Players hold the whammy arm of a game guitar by its end, which is bare steel and needs a soft, safe grip.

- The arm is a smooth chromed rod, 4.5 mm in diameter, straight for its last 121 mm.
- It ends in a flat head, 5.4 mm in diameter and 1.2 mm long.
- The grip must cover the end and give room for two fingertips.
- It must not creep off or turn loosely in play, with pushes of up to 20 N from the side.
- It is fitted by hand or in a simple press, after the rod is plated.
- Skin contact, indoor use.
- Quantity: 500,000 a year.

A rubbery sleeve that grips by its own stretch needs no glue and no second part, so I mould the tip in TPE.

The bore is 4.1 to 4.2 mm on a 4.5 mm rod, which keeps it tight along its full 34 mm. Going on, it stretches by about a third over the 5.4 mm head (5.4 / 4.1), which TPE stands easily. It then closes behind the head, which holds it against pulling off.

Outside it is 38 mm long, enough for two fingertips, and tapers from 9 mm at the open end to 8.2 mm at the closed one. The wall is a little over 2 mm. The closed end is 4 mm thick over the steel, with a 1.5 mm radius. The open rim has a 0.8 mm radius.

The tool parts at the edge of the open end, so no parting line crosses the grip. The soft material lets the sleeve come off its core.

The model, in CadQuery:

```python
"""Whammy tip."""

import cadquery as cq

ROD = 4.5
TIP = (9, 38)

r, length = TIP[0] / 2, TIP[1]
tip = (
    cq.Workplane("XZ")
    .polyline([
        (ROD / 2 - 0.15, 4 - length),
        (r, 4 - length),
        (r - 0.4, 4),
        (0, 4),
        (0, 0),
        (ROD / 2 - 0.2, 0),
    ])
    .close()
    .revolve(360, (0, 0), (0, 1))
    .faces("<Z").edges(cq.selectors.RadiusNthSelector(-1)).fillet(0.8)
    .faces(">Z").edges().fillet(1.5)
)

result = tip
```
